A drone's camera tilts by hand between two side pieces. Each one is its bearing, its end stop and the seat of its friction ring. The same part should fit left and right. We make 200,000 a year.

Origin on the tilt axis, 0.5 mm outside the camera's end face; z points outward.

- Camera end: wall 1.1 mm thick with a 4.4 mm bore. From the bore a slot runs out to radius 3.75 mm, 4.4 mm wide. Tilt must stop after 60°.
- Friction ring: O-ring, 8 mm bore, 1 mm cord, to be squeezed against the camera's end by about a quarter.
- Bracket outside: face at z 4, 1.25 mm thick, 1.6 mm hole on the axis for a thread-forming screw, 1.4 x 6 mm. At radius 5.5 mm and beyond it has a notch 2.1 mm wide, in line with the middle of the camera's travel.

The ring's friction tries to turn this part each time the camera is moved.

The part is a disc with a pin, injection moulded in ABS. The disc is 14 mm across and 4 mm thick, to fill the space up to the bracket, and hollow from behind so that its walls stay near 1.1 to 1.4 mm.

A pin of 4.2 mm turns in the camera's 4.4 mm bore. It is 2.6 mm long, so it passes right through the 1.1 mm wall. A key, 1.5 mm wide, stands out from it to radius 3.65 mm. In the 4.4 mm slot it can swing 30° to each side, which gives the 60°.

With the slot that the brief gives, the bearing is only half round: the slot is as wide as the bore, so on that side only the key's end holds the pin, and at either end of the tilt the camera can slip 0.5 mm that way instead of 0.1 mm. No key that swings 60° in this slot can fill it at both ends, so the camera's designer is asked to narrow the slot to 3.5 mm where it leaves the bore and to flare it at 30° a side to its 4.4 mm. The pin then meets the corners between bore and slot after √(2.2² - 1.75²) - √(2.1² - 1.75²) = 1.33 - 1.16 = 0.17 mm. At each stop the key lies along the flare, 0.1 mm clear of it, so the 60° stays. This part fits both slots as it is.

A groove 0.25 mm deep locates the O-ring. With the 0.5 mm gap, the 1 mm cord is squeezed to 0.75 mm.

One screw through the bracket goes into a boss on the axis. It can't stop the disc turning, so a tab 2 mm wide at the rim enters the bracket's notch. Tab and key lie on one line, so the part fits either side.

The part in CadQuery (millimetres):

```python
"""Camera cheek."""

import math
import cadquery as cq

WALL = 1.1
DRAFT = 1.0
FINE_DRAFT = 0.5  # ribs, bores and guides
LEAD_IN = 0.3
SMALL_PILOT = 1.1
SMALL_BOSS = 3.4
TRUNNION_D, TRUNNION_L, KEY_R, KEY_D = 4.2, 2.6, 2.9, 1.5
DISC_R = 7
DISC_T = 4
DISC_TAB = 2
CHEEK_PILOT_Z = -1.4
RING_BORE, RING_CORD, RING_GROOVE = 8, 1, 0.25  # greased O-ring 8 x 1; the brackets spring apart and press it, which holds the camera's tilt


def lean(height, draft=DRAFT):
    return abs(height) * math.tan(math.radians(draft))


face = WALL + RING_GROOVE
pocket_r = DISC_R - WALL - 0.3

# disc with its pocket and the screw boss
cheek = (
    cq.Workplane("XZ")
    .polyline([
        (0, 0),
        (DISC_R - lean(DISC_T), 0),
        (DISC_R, DISC_T),
        (pocket_r, DISC_T),
        (pocket_r - lean(DISC_T - face), face),
        (SMALL_BOSS / 2, face),
        (SMALL_BOSS / 2 - lean(DISC_T - face, FINE_DRAFT), DISC_T),
        (0, DISC_T),
    ])
    .close()
    .revolve(360, (0, 0), (0, 1))
    .edges("<Z")
    .fillet(0.3)
)

ring_groove = (
    cq.Workplane("XY")
    .circle(RING_BORE / 2 + RING_CORD + 0.15)
    .circle(RING_BORE / 2 - 0.15)
    .extrude(RING_GROOVE)
)

trunnion_r = TRUNNION_D / 2
tip_r = (TRUNNION_D - 0.04) / 2
trunnion = (
    cq.Workplane("XZ")
    .polyline([
        (0, 0),
        (trunnion_r, 0),
        (trunnion_r - lean(TRUNNION_L - LEAD_IN, FINE_DRAFT), -TRUNNION_L + LEAD_IN),
        (tip_r, -TRUNNION_L + LEAD_IN),
        (tip_r - LEAD_IN, -TRUNNION_L),
        (0, -TRUNNION_L),
    ])
    .close()
    .revolve(360, (0, 0), (0, 1))
)

key = (
    cq.Workplane("XY")
    .center(KEY_R / 2, 0)
    .slot2D(KEY_R + KEY_D, KEY_D)
    .extrude(-TRUNNION_L + 0.6)
)

# clocks it in the bracket
tab_end = DISC_R - 0.2
tab = (
    cq.Workplane("XY", origin=((pocket_r + tab_end) / 2, 0, DISC_T))
    .rect(tab_end - pocket_r, DISC_TAB)
    .extrude(1, taper=DRAFT)
)

pilot = (
    cq.Workplane("XY", origin=(0, 0, CHEEK_PILOT_Z))
    .circle(SMALL_PILOT / 2)
    .extrude(DISC_T - CHEEK_PILOT_Z)
)

result = cheek.cut(ring_groove).union(trunnion).union(key).union(tab).cut(pilot)
```
